A sweeper's suction mouth is a thin sheet hood that is towed and lifted. This part lies on its roof and spreads the forces.

Datum: the suction neck's axis on the roof; x forward, y left.
- Neck: tube 140 mm outside, 136 mm bore, standing on the part.
- Two towing lugs, 10 mm plates, stand at y = ±94 to ±104, from x = -58 to 14.
- The lifter's clevis, 25 x 27 mm, stands at (-110, 0) and pulls up with as much as 1,500 N.
- The flap actuator's clevis, the same size, stands at (-85, -163); 300 N.
- Skids are upright 5 mm plates at y = ±279 to ±284, their top edges level with the roof from x = 5 to 265. One alone may take 600 N.
- The flap's hinges begin at x = 102.
- Wet grit. 100 a year.

All the attachments stand on one level, so a single flat plate can carry them. It is 8 mm S235, laser cut, welded to the hood and powder coated. Its centre hole is 136 mm, flush with the neck's bore, so that litter finds no edge to catch on.

The body is 228 mm wide, which leaves 10 mm outside each lug for its weld. A tapering tail runs back to x = -130 under the lifter's clevis, and an ear on the right carries the flap's actuator.

Two arms, 76 mm wide, reach over the skids to y = ±289. They end at x = 88, 14 mm short of the hinges.

The arms decide the thickness. With 600 N on one skid, a lever of 167 mm gives 100 N m on 76 x 8²/6 = 811 mm³, about 125 MPa without any help from the hood. At 6 mm it would be about 220 MPa, close to yield. The full pull of the lifter gives about 47 MPa at the lugs' rear ends; from there on the lugs stiffen the plate.

CAD program (build123d, mm):

```python
"""Mouth yoke. Takes the neck, the links' lugs, and the clevises of the lifter and of the flap's actuator. Its two arms are welded onto the skids."""

import math
from build123d import *

CROSS_X = (-480, 1180, 1330)
BEARER_X = (-440, 380, 765, 1005, CROSS_X[2])
MOUTH_X = 875
MOUTH_W = 558
MOUTH_LIFTER_X = BEARER_X[2]
TRAIL_LUG_Y = 94
TRAIL_LUG_T = 10
FLAP_ANCHOR = (-85, -163)
YOKE_T = 8
YOKE_ARM_X = (12, 88)
SKID_T = 5
NECK_D = 140
DUCT_T = 2


def outline(corners, grow=0):
    """A face through (u, v) or (u, v, corner radius), grown all round by `grow`."""
    spots = [Vector(c[0], c[1]) for c in corners]
    hand = math.copysign(1, sum(a.cross(b).Z for a, b in zip(spots, spots[1:] + spots[:1])))
    stops = []
    for k, corner in enumerate(corners):
        into, out = (spots[k] - spots[k - 1]).normalized(), (spots[(k + 1) % len(spots)] - spots[k]).normalized()
        turn = math.atan2(into.cross(out).Z, into.dot(out)) * hand
        outward = (into + out).normalized().cross(Vector(0, 0, hand))
        tip = spots[k] + outward * grow / math.cos(turn / 2)
        r = corner[2] + grow * math.copysign(1, turn) if len(corner) > 2 else 0
        reach = r * abs(math.tan(turn / 2))
        stops.append((tip - into * reach, tip - outward * math.copysign(r, turn) * (1 / math.cos(turn / 2) - 1), tip + out * reach) if r > 0 else (tip,))
    edges = []
    for before, here in zip(stops[-1:] + stops, stops):
        edges += [Edge.make_line(before[-1], here[0])] if (before[-1] - here[0]).length > 1e-6 else []
        edges += [Edge.make_three_point_arc(*here)] if len(here) > 1 else []
    face = Face(Wire(edges))
    return face if face.normal_at().Z > 0 else -face


def both_sides(half):
    """Corners with v >= 0, followed by their mirror images."""
    return half + [(c[0], -c[1], *c[2:]) for c in half[::-1] if c[1]]


def bore(d, places, reach=10):
    """Holes in the piece being built, along z of each place and `reach` to either side."""
    add([place * Solid.make_cylinder(d / 2, 2 * reach, Plane.XY.offset(-reach)) for place in places], mode=Mode.SUBTRACT)


def plate(face, t, *holes):
    """A flat piece on z = 0, with holes given as (diameter, places)."""
    with BuildPart() as flat:
        extrude(face, amount=t, dir=(0, 0, 1))
        for d, places in holes:
            bore(d, places, t + 1)
    return flat.part


(rear, front), tip = YOKE_ARM_X, MOUTH_W / 2 + 2 * SKID_T
tail, side, (x, y) = MOUTH_LIFTER_X - MOUTH_X - 20, TRAIL_LUG_Y + 2 * TRAIL_LUG_T, FLAP_ANCHOR
arms = both_sides([(rear, side, 20), (rear, tip, 4), (front, tip, 4)])
face = outline([(tail, 22, 10), (-66, side, 20), *arms, (x + 35, -side, 15), (x + 20, y - 20, 10), (x - 20, y - 20, 10), (tail, -22, 10)])

result = plate(face, YOKE_T, (NECK_D - 2 * DUCT_T, [Pos()]))
```
